An inductive sensor looks up at the underside of a sliding gripper jaw, and needs something there to see at one chosen jaw position. Datum: the jaw's sole, z = 0, upward into the jaw.
- The jaw has a T-slot along its travel, open at the outer end: 14 mm wide up to z = 2.5, then 20 mm wide up to z = 5.
- The deck lies at z = 0 and must not be touched.
- The sensor is 8 mm across and should stay on for 6 mm of jaw travel.
- It is set from below by a key through the sensor's empty 8.2 mm way, and must then stay put through the shocks of each stroke.
- Grease and some coolant mist.
- 900 a year, three in each gripper.

The sensor switches as the target's edges pass its middle, so a target 6 mm long gives 6 mm of travel. It has to be steel to damp an inductive sensor well. Nothing loads it but its own clamping, so free-cutting 11SMnPb30 does, milled from flat bar, tapped and blackened.

The section is a T, 13.6 mm wide at the neck and 19.6 mm at the head, which leaves 0.4 mm in the slot to slide. Its underside stays 0.4 mm above the deck. An M3 thread goes right through the middle. A set screw in it pushes on the slot's roof and presses the head down on the lips, so the same key that slackens the screw also holds the target while the jaw is moved to its new place.

CAD program (CadQuery, mm):

```python
"""Sensor cam."""

import cadquery as cq

THREADS = {"M3": (3, 0.5, 2.5), "M5": (5, 0.8, 4.2), "M6": (6, 1, 5), "M8": (8, 1.25, 6.8), "M10": (10, 1.5, 8.5),
           "G1/8": (9.728, 0.907, 8.8), "G1/4": (13.157, 1.337, 11.8)}
TRACK_W = 20
TRACK_H = 5
TRACK_NECK = 14
TRACK_LIP = 2.5
CAM_L = 6
CAM_PLAY = 0.4
CAM_GAP = 0.4
UP = (True, True, False)

# Target for an 8 mm inductive sensor; z = 0 is the jaw's sole. Its set screw pushes it down on the track's lips. To set it, a key is put up
# the empty sensor way, slackens the screw and holds the cam while the jaw is moved
cam = (
    cq.Workplane("XY", origin=(0, 0, CAM_GAP))
    .box(CAM_L, TRACK_NECK - CAM_PLAY, TRACK_H - CAM_PLAY - CAM_GAP, centered=UP)
    .union(
        cq.Workplane("XY", origin=(0, 0, TRACK_LIP))
        .box(CAM_L, TRACK_W - CAM_PLAY, TRACK_H - CAM_PLAY - TRACK_LIP, centered=UP)
    )
    .faces(">Z").workplane(origin=(0, 0, 0))
    .hole(THREADS["M3"][0])
)

result = cam
```
